- A middle step in a speed-up gear train between two sheet walls, whose inner faces are at z = ±7.2 mm.
- It is fixed on a steel pin of 1.5 mm, knurled to 1.6 mm, which turns in the walls. End float is 0.15 mm at each wall.
- Driver: 28 teeth, module 0.5, no shift, centre 9.675 mm away, z = −1.15 to 0.35. This gear turns 2.8 times as fast.
- Driven: 11 teeth, module 0.5, shift 0.3, centre 8.15 mm away, z = −3.35 to −0.85. It turns 21/11 times as fast as this gear.
- On the driven gear's shaft a wheel 11.2 mm across fills z = −4.85 to −3.35.
- About 1,600 rpm; 5.6 N mm at most; greased teeth.
- 50,000 a year.

The ratios call for a 10-tooth pinion and a 21-tooth wheel. Acetal, moulded in one piece, keeps them in line and runs quietly at 1,600 rpm.

The wheel takes z = −3.0 to −1.5. That puts it inside the driven pinion's face, 0.35 mm from the driver on one side and from the neighbouring wheel on the other. The pinion goes on to z = 1.0 and covers the driver's full face. It is shifted by 0.35, which thickens its roots. Its teeth carry only 5.6 / 2.5 = 2.2 N.

Sleeves of 3.2 mm reach toward both walls and set the float without spacers. They clear the neighbouring wheel by 0.9 mm.

The bore is 1.47 mm and grips the pin over 5 mm. From there it opens toward both ends with the draft. The gate's pocket is in the end of the shorter sleeve.

The part in build123d (millimetres):

```python
"""Second gear."""

import math
from build123d import *

INSIDE = 7.2  # middle of the frame to the inside of a wall
GRIP = 0.03  # moulded hubs on steel, besides the knurl
FLOAT = 0.15  # end float on each side
REACH = INSIDE - FLOAT
LEAD = 0.2  # lead-in of bores and shaft ends
DRAFT = 0.6
GATE_SINK = 0.5
GATE_POCKET = 1.2
SLEEVE_GATE = 1.15
PRESSURE_ANGLE, BACKLASH = 20, 0.1
ADDENDUM, DEDENDUM = 1.15, 1.4  # in modules: long teeth stay in mesh when the shafts take up their play
PINION_2, WHEEL_2 = (0.5, 10, 0.35), (0.5, 21, 0)
WHEEL_FACE, PINION_FACE, WHEEL_GAP = 1.5, 2.5, 0.35
AXLE_WHEEL_Z = 0.7  # lower face
WHEEL_1_Z, WHEEL_2_Z, WHEEL_3_Z = (AXLE_WHEEL_Z - k * (WHEEL_FACE + WHEEL_GAP) for k in (1, 2, 3))
SLEEVE_D = 3.2
SEAT = 5  # length over which a gear grips its pin
STAR_BOSS = 0.3


def polar(r, angle):
    return Vector(r * math.cos(math.radians(angle)), r * math.sin(math.radians(angle)))


THICK_PIN = (1.5, 19)


def tip_radius(gear):
    module, teeth, shift = gear
    return module * (teeth / 2 + ADDENDUM + shift / 4)


def toothed(gear, z):
    """The outline of an involute gear at level z, with a tooth on +X."""
    module, teeth, shift = gear
    pressure = math.radians(PRESSURE_ANGLE)
    base, root, tip = module * teeth / 2 * math.cos(pressure), module * (teeth / 2 - DEDENDUM + shift), tip_radius(gear)

    def half(r):
        roll = math.acos(min(1, base / r))
        at_pitch = (math.pi / 2 + 2 * shift * math.tan(pressure) - BACKLASH / 2 / module) / teeth
        return math.degrees(at_pitch + math.tan(pressure) - pressure - math.tan(roll) + roll)

    start = base if base > root + 0.1 else root
    flank = (start, (start + tip) / 2, tip)
    with BuildSketch(Plane.XY.offset(z)) as outline:
        with BuildLine():
            for k in range(teeth):
                middle = 360 * k / teeth
                for side in (-1, 1):
                    ThreePointArc(*[polar(r, middle + side * half(r)) for r in flank])
                    if start > root:
                        Line(polar(root, middle + side * half(root)), polar(start, middle + side * half(root)))
                Line(polar(tip, middle - half(tip)), polar(tip, middle + half(tip)))
                Line(polar(root, middle + half(root)), polar(root, middle + 360 / teeth - half(root)))
        make_face()
    return outline.sketch


def half_section(*points):
    """A closed outline of (radius, z), to revolve about Z."""
    with BuildSketch(Plane.XZ) as outline:
        with BuildLine():
            Polyline(*points, close=True)
        make_face()
    return outline.sketch


def taper(length):
    return abs(length) * math.tan(math.radians(DRAFT))


def sleeve(d, root, end):
    """Half section of a drafted sleeve that stands on level root."""
    return half_section((0, root), (d / 2 + taper(end - root), root), (d / 2, end), (0, end))


def pin_bore(d, low, high, seat):
    """Half section of a bore that grips a pin over the seat (from, to) and opens toward both ends."""
    r = (d - GRIP) / 2
    r_low, r_high = r + taper(seat[0] - low), r + taper(high - seat[1])
    wall = [(r_low + LEAD, low), (r_low, low + LEAD), *[(r, z) for z in seat if low + LEAD < z < high - LEAD], (r_high, high - LEAD), (r_high + LEAD, high)]
    return half_section((0, low), *wall, (0, high))


def gate_pocket(at, up, d=GATE_POCKET):
    """The pocket of a pin gate, in a face that looks up (1) or down (-1)."""
    return Solid.make_cone(d / 2, d / 2 - GATE_SINK / 10, GATE_SINK, Plane(at, z_dir=(0, 0, -up)))


wheel = WHEEL_2
pinion = PINION_2
low = WHEEL_2_Z
pin_d = THICK_PIN[0]
gate = SLEEVE_GATE
up = -1
star = None

between, high = low + WHEEL_FACE, low + WHEEL_FACE + PINION_FACE
with BuildPart() as gear:
    extrude(toothed(wheel, low), amount=WHEEL_FACE)
    extrude(toothed(pinion, between), amount=PINION_FACE)
    if star:
        extrude(Pos(0, 0, low) * star, amount=low + REACH - STAR_BOSS, dir=(0, 0, -1))
    revolve(sleeve(SLEEVE_D, low, -REACH), Axis.Z)
    revolve(sleeve(SLEEVE_D, high, REACH), Axis.Z)
    revolve(pin_bore(pin_d, -REACH, REACH, (low, low + SEAT)), Axis.Z, mode=Mode.SUBTRACT)
    add(gate_pocket((gate, 0, up * REACH), up), mode=Mode.SUBTRACT)

result = gear.part
```
